Two ball bearings, 12 x 28 x 8 mm, hold the lower end of a wafer robot's lift screw. They sit in a 28 mm bore in an aluminium plate, and the upper one ends flush with the plate's top. This part keeps their outer rings in the bore when the screw is pushed upward. That happens when the lift is driven onto its lower buffer; the drive's peak is 1000 N.

Measured from the screw's axis, the plate has three M3 threads on a 38 mm circle, 8 mm deep. The screw is 16 mm thick above the bearings and turns at up to 3000 rpm (500 mm/s over a 10 mm lead). It must not be touched, nor may the inner ring. A guide column stands 26 mm from the axis. The place is dry, inside the robot's body, and loose particles would get into the bearings. We build 60 robots a year, with one of these in each.

Only the outer ring may be held, so the bore decides the part. At 23 mm it laps 2.5 mm over the edge of the 28 mm ring and leaves 3.5 mm round the turning screw.

The rest is a flat ring 46 mm across. That leaves 2.3 mm of metal outside the screw holes, supports the M3 heads fully and stays 3 mm clear of the guide column.

The peak of 1000 N puts 333 N on each of the three screws, or 333 / 5.0 mm² = 66 N/mm². The ring bends between the bearing's rim and the screws only 5 mm further out, so 3 mm of stainless steel 304 is stiff enough.

Nothing here needs a fit. The ring is laser cut with 3.4 mm clearance holes and isn't machined. It is then tumbled, because a burr could break off into the bearing, and passivated.

The model, in OpenSCAD:

```openscad
// Bearing retainer.

$fn = 96;

RETAINER_D = 46;
RETAINER_BORE = 23;
RETAINER_PCD = 38;
RETAINER_T = 3;
CLEARANCE = 3.4;  // M3
eps = 0.01;

module ring(pcd, count, start = 0) {
    for (k = [0 : count - 1])
        rotate([0, 0, start + 360 * k / count])
            translate([pcd / 2, 0, 0])
                children();
}

module drill(d, depth) {
    translate([0, 0, -eps])
        cylinder(d = d, h = depth + 2 * eps);
}

difference() {
    cylinder(d = RETAINER_D, h = RETAINER_T);
    drill(RETAINER_BORE, RETAINER_T);
    ring(RETAINER_PCD, 3) drill(CLEARANCE, RETAINER_T);
}
```
